Two hose tees and one radio aerial have to be held beside the landing legs of a spraying drone. I want a single small holder for all three, 6,000 a year.

Take the leg's axis as the datum. The leg is a 20 mm tube, smooth and undrilled. Tee and aerial both have a round body of 14 mm, parallel to the leg, with its axis 20.5 mm away. There is about 12 mm of length to grip on. Each fitting must come off for replacement while the holder stays in its place on the leg, and the holder must be free to turn on the leg before it is tightened.

Loads are small: hose tugs and vibration. It is outdoors, in pesticide mist.

The fitting has to come off without disturbing the leg's grip, so there are two separate slit bands side by side, each with its own M3 pinch screw. The leg's band has a 3 mm wall and the fitting's 2.5 mm. At 20.5 mm between axes they merge, with 3.5 mm of plastic between the two bores.

The ears point to opposite sides, so one screw can be reached without touching the other. The slits are 1.6 mm wide, enough for both bands to close.

The whole outline runs straight through a height of 12 mm, so a simple open-and-shut tool moulds it in PA6-GF30. Both screw holes lie across the tool's opening direction; drilling them in a jig is simpler than adding slides.

CAD program (CadQuery, mm):

```python
"""Leg clip."""

import cadquery as cq

CLEAR = {3: 3.4, 4: 4.5, 5: 5.5, 6: 6.6}  # ISO 273 medium
LEG_D = 20
BAND_D, EAR_X, EAR_HALF, SLIT = 26, 17.5, 4, 1.6
LEG_CLIP_H, LEG_CLIP_X, PORT_D, EYE_EAR = 12, 20.5, 14, 15


def pinch_hole(x, y):
    """What the drill takes away for a pinch screw through a pair of ears."""
    return cq.Workplane("YZ", origin=(x, y, 0)).circle(CLEAR[3] / 2).extrude(EAR_HALF + 1, both=True)


plan = (
    cq.Sketch()
    # a slit band round a leg, with two ears for its pinch screw
    .circle(BAND_D / 2)
    .push([(0, (EAR_X + 5) / 2)])
    .rect(2 * EAR_HALF, EAR_X + 5)
    .reset()
    # a second slit band, for a hose tee or the aerial
    .push([(LEG_CLIP_X, 0)])
    .circle(PORT_D / 2 + 2.5)
    .reset()
    .push([(LEG_CLIP_X - 6, 0)])
    .rect(12, 12)
    .reset()
    .push([(LEG_CLIP_X, -(EYE_EAR + 4.5) / 2)])
    .rect(2 * EAR_HALF, EYE_EAR + 4.5)
    .reset()
    # bores and slits
    .circle(LEG_D / 2, mode="s")
    .push([(LEG_CLIP_X, 0)])
    .circle(PORT_D / 2, mode="s")
    .reset()
    .push([(0, 15), (LEG_CLIP_X, -15)])
    .rect(SLIT, 30, mode="s")
    .reset()
    .clean()
)

# raised to both sides of its parting plane, with draft
clip = (
    cq.Workplane("XY")
    .placeSketch(plan)
    .extrude(LEG_CLIP_H / 2, taper=0.6)
    .mirror("XY", union=True)
)

result = clip.cut(pinch_hole(0, EAR_X)).cut(pinch_hole(LEG_CLIP_X, -EYE_EAR))
```
